When air releases a spindle's tool, this front end of the release cylinder must float back 1 mm and catch a nut on the shaft, with up to 6.6 kN. Stations run rearward from the cap it rests on. The nut has a 40 mm hub and a 55 mm head from 7 to 13 mm. The cylinder barrel bolts on at 44 mm with six M6 on a 95 mm circle, and its piston stops there. Three shoulder screws (8 mm shoulder, 13 mm head at 30 mm) stand on a 76 mm circle with 12.5 mm springs, 20 mm long, under their heads. Six return springs, 12 mm outside and 44 mm long, push on the piston at 54 mm, on a 72 mm circle. Two 10 mm sensor bushes enter from above at 18.8 and 32.25 mm, 2 mm off centre. The housing bore is 108 mm. Make 1,500 yearly.

Most of this part is round, so it is turned from 6061-T6, then milled, drilled and hard-anodised against wear. At 106 mm outside it floats with 1 mm a side in the housing.

The front 6 mm closes in to a 42 mm bore and forms the hook. It leaves 1 mm to the nut's head at rest. At 6.6 kN, acting 4.25 mm inside its root where the bore opens to 57 mm, the bending stress is about 6,600 / (57π) × 4.25 / (6² / 6) = 26 MPa.

Six pockets of 12.5 mm and three of 14 mm are all 34 mm deep, which puts both kinds of spring on the same floor, 10 mm from the front. The return pockets leave only 1.25 mm to the central bore, the thinnest wall here, but it carries no pressure.

A 20 mm slot, open to the rear, lets the sensor bushes in from above and clears them by at least 3 mm. It starts 7.8 mm back, so the hook stays a full ring.

The model, in build123d:

```python
"""Cylinder base."""

from math import cos, radians, sin
from typing import NamedTuple
from build123d import *

EDGE = 0.5
PITCH = {3: 0.5, 4: 0.7, 5: 0.8, 6: 1, 8: 1.25}
FORWARD = (0, 0, -1)
SEAT_Z = 318
SEAT_L = 38
REAR_CAP_L = 13
STROKE, CLAMPED, KNOCK_OUT, RUNNING_GAP = 7.5, 3, 0.6, 1.5  # a holder is clamped so far into the stroke
TARGET_Z = 395
BANDS_L = 10.5
BAND = 2.5
SENSOR_Z = (TARGET_Z - STROKE + KNOCK_OUT / 2, TARGET_Z + BANDS_L - BAND / 2 - CLAMPED)
BASE_Z, BASE_L, BASE_D, HOOK_T, BOLT_PCD, BUSH_SLOT = SEAT_Z + SEAT_L + REAR_CAP_L, 44, 106, 6, 95, 20
FLOAT, FLOAT_SPRING, FLOAT_PCD, SHOULDER_L = 1, (12.5, 1.8, 20), 76, 30
PISTON_STROKE = RUNNING_GAP + FLOAT + STROKE
BARREL_Z = BASE_Z + BASE_L
PISTON_Z = BARREL_Z + PISTON_STROKE
RETURN_SPRING, RETURN_PCD = (12, 1.6, 44), 72  # shot-peened, 410 N at rest; the greased seals drag 120 N, and break away at 270


class Holes(NamedTuple):
    """A line of a piece's hole table. With a pitch, d and depth are the thread's, and drill is the core hole's depth."""
    name: str
    places: list
    along: tuple
    d: float
    depth: float
    pitch: float = 0
    drill: float = 0
    counterbore: tuple = ()
    countersink: float = 0


def tapped(name, places, along, d, depth, pitch=0, drill=0):
    pitch = pitch or PITCH[d]
    return Holes(name, places, along, d, depth, pitch, drill or depth + 3 * pitch)


def polar(r, angle, z=0):
    return r * cos(radians(angle)), r * sin(radians(angle)), z


def bolt_circle(pcd, count, z=0, start=0):
    return [polar(pcd / 2, start + 360 * k / count, z) for k in range(count)]


def drill(table):
    """Cuts a hole table into the piece that is being built."""
    down = dict(align=(Align.CENTER, Align.CENTER, Align.MAX), mode=Mode.SUBTRACT)
    for h in table:
        with Locations(*[Plane(p, z_dir=-Vector(h.along)) for p in h.places]):
            Cylinder(h.d / 2, h.depth, **down)
            if h.drill > h.depth:
                Cylinder((h.d - h.pitch) / 2, h.drill, **down)
            if h.counterbore:
                Cylinder(h.counterbore[0] / 2, h.counterbore[1], **down)
            if h.countersink:
                Cone(h.d / 2, h.countersink / 2, (h.countersink - h.d) / 2, **down)


class Turned(NamedTuple):
    """A turned shape. Steps are (diameter, to z), or (from diameter, to diameter, to z) for a cone; grooves are (root diameter, from z, to z)."""
    outside: list
    inside: list
    grooves: list = []
    recesses: list = []
    edge: float = EDGE

    def outline(self):
        """(diameter, z) round the half section, rearward along the outside first, with its square edges broken."""
        sides = []
        for steps in (self.outside, self.inside):
            starts = [0, *(step[-1] for step in steps)]
            sides.append([p for z, step in zip(starts, steps) for p in ((step[0], z), (step[-2], step[-1]))])
        points, broken = list(dict.fromkeys(sides[0] + sides[1][::-1])), []
        for before, (d, z), after in zip(points[-1:] + points, points, points[1:] + points[:1]):
            a, b = (Vector((p[0] - d) / 2, p[1] - z) for p in (before, after))
            open_edge = d and ((d, z) in sides[0] or z in (0, self.outside[-1][-1]))
            square = open_edge and abs(a.dot(b)) < 1e-6 and a.cross(b).Z < 0 and min(a.length, b.length) > 1.9 * self.edge
            cuts = [v.normalized() * self.edge for v in (a, b)] if square and self.edge else [Vector()]
            broken += [(round(d + 2 * v.X, 4), round(z + v.Y, 4)) for v in cuts]
        return broken

    def section(self):
        with BuildSketch(Plane.XZ) as half:
            Polygon(*[(d / 2, z) for d, z in self.outline()], align=None)
            for side, grooves in ((Align.MIN, self.grooves), (Align.MAX, self.recesses)):
                for d, start, end in grooves:
                    with Locations((d / 2, start)):
                        Rectangle(d / 2, end - start, align=(side, Align.MIN), mode=Mode.SUBTRACT)
        return half.sketch


def on_top(y):
    """A plane that faces up at height y; a point on it is (-x, z)."""
    return Plane((0, y, 0), x_dir=(-1, 0, 0), z_dir=(0, 1, 0))


SEAT_HOLES = tapped("rear cap screws", bolt_circle(82, 3, SEAT_L, 90), FORWARD, 5, 10)
REACTION_HUB = 40
REACTION_D = 55
REAR_CAP_HOLES = [
    Holes("screws", [(x, y, REAR_CAP_L) for x, y, _ in SEAT_HOLES.places], FORWARD, 5.5, REAR_CAP_L, counterbore=(9.5, 5.5)),
    tapped("shoulder screws", bolt_circle(FLOAT_PCD, 3, REAR_CAP_L, 30), FORWARD, 6, REAR_CAP_L, drill=REAR_CAP_L),
]
CYLINDER_BASE = Turned([(BASE_D, BASE_L)], [(REACTION_HUB + 2, HOOK_T), (REACTION_D + 2, BASE_L)])
SLOT_END, SLOT_FLOOR = SENSOR_Z[0] - FLOAT - BASE_Z, 26  # of the slot through which the sensor bushes pass
RETURN_Z = PISTON_Z - RETURN_SPRING[2]
FLOAT_Z = BASE_Z + SHOULDER_L - FLOAT_SPRING[2]
RETURN_POCKETS = Holes("spring pockets", bolt_circle(RETURN_PCD, 6, BASE_L), FORWARD, RETURN_SPRING[0] + 0.5, BARREL_Z - RETURN_Z)
FLOAT_HOLES = Holes("shoulder screws", [(x, y, BASE_L) for x, y, _ in REAR_CAP_HOLES[1].places], FORWARD, 8.4, BASE_L, counterbore=(14, BARREL_Z - FLOAT_Z))
BASE_BOLTS = tapped("cylinder bolts", bolt_circle(BOLT_PCD, 6, BASE_L), FORWARD, 6, 24)

with BuildPart() as base:
    revolve(CYLINDER_BASE.section(), Axis.Z)
    with BuildSketch(on_top(SLOT_FLOOR)), Locations((0, SLOT_END + BASE_L / 2)):
        SlotCenterToCenter(BASE_L, BUSH_SLOT, rotation=90)
    extrude(amount=BASE_D, mode=Mode.SUBTRACT)
    drill([RETURN_POCKETS, FLOAT_HOLES, BASE_BOLTS])

result = base.part
```
